- Carries the magnetic field and the windings of a four-pole, 0.37 kW induction motor on 50 Hz.
- Rotor: 66.4 mm across and 64 long, running with a 0.3 gap all round.
- Windings: 24 equal coil sides, evenly spaced. Each has 140 wires of 0.475 mm, behind a 0.25 liner and a 0.3 wedge, and is drawn in from the bore.
- Housing: an aluminium bore, 110 mm +0/-0.035, which must take the core's heat and still hold it at working temperature.
- An M4 set screw reaches in radially to 53.8 from the axis, 33.5 from the core's front face, as a second hold.
- Torque on the core: 6.8 N m at the peak.
- 30,000 a year.

A solid core would heat up in the alternating field, so this one is a stack of 128 sheets, 0.5 mm thick, stamped and interlocked in the die. The bore is 67 mm, which gives the 0.3 gap.

The teeth are 4.4 mm wide along their length, so the flux meets no narrow place, and the slots between them widen outward to a round bottom. A slot has about 68 mm², of which the copper takes 24.8, or 37%. That leaves room for liner, wedge and the drawing-in. The mouths are 2.4 mm wide: several wires pass side by side, yet most of the bore stays iron.

Behind the slots 8.5 mm of iron closes the field. The outside is ground to 110.09 mm, which makes the core 0.079 to 0.136 tight in the housing. The set screw's groove, 5 wide, lies behind a tooth, where it takes least from the flux path.

CAD program (CadQuery, mm):

```python
"""Stator core."""

import math
import cadquery as cq

CORE_R = 55
BORE_R = 33.5
STACK = 64
CORE_TIGHT = 0.09  # on the diameter
CORE_GROOVE = (5, 1.2)
SLOTS, TOOTH, SLOT_TOP, SLOT_MOUTH, TOOTH_TIP = 24, 4.4, 46.5, 2.4, 1
SLOT_HALF, SLOT_FROM = math.radians(180 / SLOTS), BORE_R + TOOTH_TIP
SLOT_CENTRE = (SLOT_TOP + TOOTH / 2) / (1 + math.sin(SLOT_HALF))
SLOT_R = SLOT_TOP - SLOT_CENTRE


def slot():
    """A round-bottomed slot along +x between parallel-sided teeth, square at the tooth tips."""
    far = (SLOT_CENTRE - SLOT_R * math.sin(SLOT_HALF), SLOT_R * math.cos(SLOT_HALF))
    half = far[1] - (far[0] - SLOT_FROM) * math.tan(SLOT_HALF)
    return (
        cq.Workplane("XY")
        .moveTo(SLOT_FROM, half)
        .lineTo(SLOT_FROM, -half)
        .lineTo(far[0], -far[1])
        .threePointArc((SLOT_TOP, 0), far)
        .close()
    )


def slot_angle(k):
    return (k + 0.5) * 360 / SLOTS


stock = 0

core = (
    cq.Workplane("XY")
    .circle(CORE_R + CORE_TIGHT / 2 + stock)
    .circle(BORE_R)
    .extrude(STACK)
)

mouth = cq.Workplane("XY").center(BORE_R, 0).rect(3 * TOOTH_TIP, SLOT_MOUTH).extrude(STACK)
slot_cutter = slot().extrude(STACK).union(mouth)
for k in range(SLOTS):
    core = core.cut(slot_cutter.rotate((0, 0, 0), (0, 0, 1), slot_angle(k)))

groove = (  # behind a tooth
    cq.Workplane("XY")
    .center(0, CORE_R)
    .rect(CORE_GROOVE[0], 2 * CORE_GROOVE[1])
    .extrude(STACK)
    .edges("|Z")
    .fillet(0.4)
)

result = core.cut(groove)
```
